Behind the right side panel of a portable air conditioner are the spring and the mains-voltage switch that sense a full water tank. A fitter reaches them through a service opening, which this part closes.

Positions are from the floor under the cabinet's front face: y back, z up.

- The opening spans y = 113 to 271 and z = 180 to 276, with 5 mm corner radii, in a flat 1 mm steel panel.
- The panel's outer face is free of other parts from y = 40 to 305 and z = 145 to 410. It can be drilled to suit.
- The part must stand no more than 5 mm proud, fixings included, since the cabinet goes through doorways.
- It must need a tool to open, leave no gap for a finger and be earthed through its fixings.
- Indoor use, with knocks. 600 a year.

A flat cover is enough, so I laser cut it from 1 mm DC01 steel and powder coat it. It needs no fold and stands 1 mm proud, with low screw heads on top.

The plate is 180 × 118 mm and laps the opening by 11 mm all round. That is just enough for the screws: their centres are 6 mm from the plate's edge and 5 mm from the edge of the opening.

There are four 4.5 mm holes for 3.5 mm tapping screws, one in the middle of each side. No corner is then more than about 60 mm along an edge from a screw, so the plate lies flat and no finger gets under it. Screws with serrated heads cut through the coat and earth it. The corners are clipped by 6 mm, so that none is left sharp on the outside of the cabinet.

The model, in CadQuery:

```python
"""Lower access plate."""

import cadquery as cq

WIDTH = 526
T = 1
OUT = WIDTH / 2
SIDE = OUT - T
LOWER_PLATE = [(102, 169), (282, 169), (282, 287), (102, 287)]
PLATE_CHAMFER = 6
CLEAR = 4.5
SCREWS = [(108, 228), (192, 281), (276, 228), (192, 175)]

plate = (
    cq.Workplane("YZ", origin=(SIDE, 0, 0))
    .polyline(LOWER_PLATE)
    .close()
    .extrude(T)
    .edges("|X")
    .chamfer(PLATE_CHAMFER)
)

# Clearance holes for the tapping screws
result = (
    plate.copyWorkplane(cq.Workplane("YZ", origin=(SIDE, 0, 0)))
    .pushPoints(SCREWS)
    .circle(CLEAR / 2)
    .cutBlind(T)
)
```
